In a servo's gear train this shaft takes 0.25 N m at stall from a separate wheel and drives the output wheel. Heights z are in mm from the servo's underside.

The output wheel has 29 teeth of module 0.4, shifted -0.6, at 7.6 centres, with its teeth from z 24.25 to 27.95. The separate wheel is 1.8 thick, has 34 teeth of module 0.3 and lies at z 22.3 to 24.1. It is driven on the side away from the output wheel.

Two greased bushes of 1.5 bore, with 0.15 chamfers at the ends that face each other, carry the shaft. The lower reaches from z 17.3 to 18.8, the upper from z 28.0 to 29.5. Between the lower bush and the wheel another gear must spin freely on this shaft. That gear has a 1.52 bore, countersunk at 90 degrees to 1.92 at its top, and occupies z 18.85 to 21.3.

Plan for 1,500 a year. Tooth flanks cannot be ground after hardening.

Centres of 7.6 mm leave nine teeth for this side. They are shifted outward by 0.6 module, past the 0.47 at which undercut stops.

Pinion and journals are one piece of 16MnCr5, so that the 3.08 mm core takes the bending at the teeth, which a 1.5 mm pin through a bore would otherwise carry. The piece is hobbed, case-hardened and ground on the journals and on the lands that hold the wheel. The teeth are thinned a little, because the flanks stay as hobbed.

The wheel cannot be part of it, since the hob has to run out. The lower 1.85 mm of the teeth is turned down to 4.1 mm instead and keys the wheel, whose toothed hole is 4.09 mm across these lands and is pressed on.

A shank 2.8 mm across and 0.9 long leads down to the lower journal. This is 3.95 mm long, because the free gear runs on it above the bush. Both journals are 1.485 mm across. At stall the lower one bends under 60 N at 3.25 mm, about 600 MPa. That is why it is hardened and has a 0.2 mm fillet at its root.

The part in CadQuery (millimetres):

```python
"""Third pinion. The lower end of its teeth is at z = 0, which is 22.25 above the servo's underside."""

import math
import cadquery as cq

Z_FLOOR, Z_CEILING = 18.6, 28.2  # gear room
MODULE, TEETH, SHIFT, ADDENDUM, THINNING = 0.4, 9, 0.6, 0.85, 0.05
PRESSURE_ANGLE = math.radians(20)
TIP_D = MODULE * (TEETH + 2 * SHIFT + 2 * ADDENDUM)
BASE_D = MODULE * TEETH * math.cos(PRESSURE_ANGLE)
ROOT_D = MODULE * (TEETH + 2 * SHIFT - 2.5)

LARGE_BUSH_BORE, LARGE_BUSH_LENGTH = 1.5, 1.3
BUSH_FLANGE_H = 0.2
JOURNAL_PLAY = 0.015
GEAR_END_PLAY = 0.05
GEAR_CHAMFER, JOURNAL_FILLET, ARBOR_FILLET = 0.15, 0.1, 0.2
FIRST_H = 2.45
THIRD_STUB_H = 1.85
THIRD_STUB_D = 4.1
THIRD_SHANK_D = 2.8
THIRD_SHANK_H = 0.9
Z_FIRST = Z_FLOOR + BUSH_FLANGE_H + GEAR_END_PLAY
Z_THIRD = Z_FIRST + FIRST_H + GEAR_END_PLAY + THIRD_SHANK_H
Z_GEAR_TOP = Z_CEILING - BUSH_FLANGE_H - GEAR_END_PLAY
THIRD_H = Z_GEAR_TOP - Z_THIRD
JOURNAL_D = LARGE_BUSH_BORE - JOURNAL_PLAY
LARGE_JOURNAL = LARGE_BUSH_LENGTH + BUSH_FLANGE_H
ARBOR = LARGE_JOURNAL + FIRST_H


def polar(radius, angle):
    return radius * math.cos(angle), radius * math.sin(angle)


def half_tooth(radius):
    """Half the angle that an involute tooth spans at this radius."""
    roll = math.acos(min(BASE_D / 2 / radius, 1))
    thickness = math.pi / 2 + 2 * SHIFT * math.tan(PRESSURE_ANGLE) - THINNING
    return thickness / TEETH + math.tan(PRESSURE_ANGLE) - PRESSURE_ANGLE - math.tan(roll) + roll


def gear_sketch():
    """Involute teeth, the first on +x; below the base circle their flanks are radial."""
    root, start, tip = ROOT_D / 2, BASE_D / 2, TIP_D / 2
    pitch, foot = 2 * math.pi / TEETH, half_tooth(root)
    radii = [start + (tip - start) * share for share in (0, 0.12, 0.35, 0.65, 1)]
    sketch = cq.Workplane("XY").moveTo(*polar(root, -foot))
    for k in range(TEETH):
        middle = k * pitch
        rising, falling = [[polar(r, middle + side * half_tooth(r)) for r in radii] for side in (-1, 1)]
        sketch = (
            sketch.lineTo(*rising[0])
            .spline(rising[1:], includeCurrent=True)
            .threePointArc(polar(tip, middle), falling[-1])
            .spline(falling[-2::-1], includeCurrent=True)
            .lineTo(*polar(root, middle + foot))
            .threePointArc(polar(root, middle + pitch / 2), polar(root, middle + pitch - foot))
        )
    return sketch.close()


def pinion(height, stub_d, stub_h):
    """Teeth that stand on z = 0; their lower end is turned down to a stub with a lead-in."""
    land, outside = stub_d / 2, TIP_D
    turning = (
        cq.Workplane("XZ")
        .polyline([(land - GEAR_CHAMFER, 0), (outside, 0), (outside, stub_h), (land, stub_h), (land, GEAR_CHAMFER)])
        .close()
        .revolve(360, (0, 0, 0), (0, 1, 0))
    )
    return gear_sketch().extrude(height).cut(turning)


def journal(length, root=JOURNAL_FILLET):
    """It stands on z = 0, with a round root and a chamfered end."""
    r = JOURNAL_D / 2
    return (
        cq.Workplane("XZ")
        .moveTo(0, length)
        .lineTo(r - GEAR_CHAMFER, length)
        .lineTo(r, length - GEAR_CHAMFER)
        .lineTo(r, root)
        .tangentArcPoint((r + root, 0), relative=False)
        .lineTo(0, 0)
        .close()
        .revolve(360, (0, 0, 0), (0, 1, 0))
    )


shank = cq.Workplane("XY", origin=(0, 0, -THIRD_SHANK_H)).circle(THIRD_SHANK_D / 2).extrude(THIRD_SHANK_H)
arbor = journal(ARBOR, ARBOR_FILLET).rotate((0, 0, 0), (1, 0, 0), 180)

result = (
    pinion(THIRD_H, THIRD_STUB_D, THIRD_STUB_H)
    .union(journal(LARGE_JOURNAL).translate((0, 0, THIRD_H)))
    .union(shank)
    .union(arbor.translate((0, 0, -THIRD_SHANK_H)))
)
```
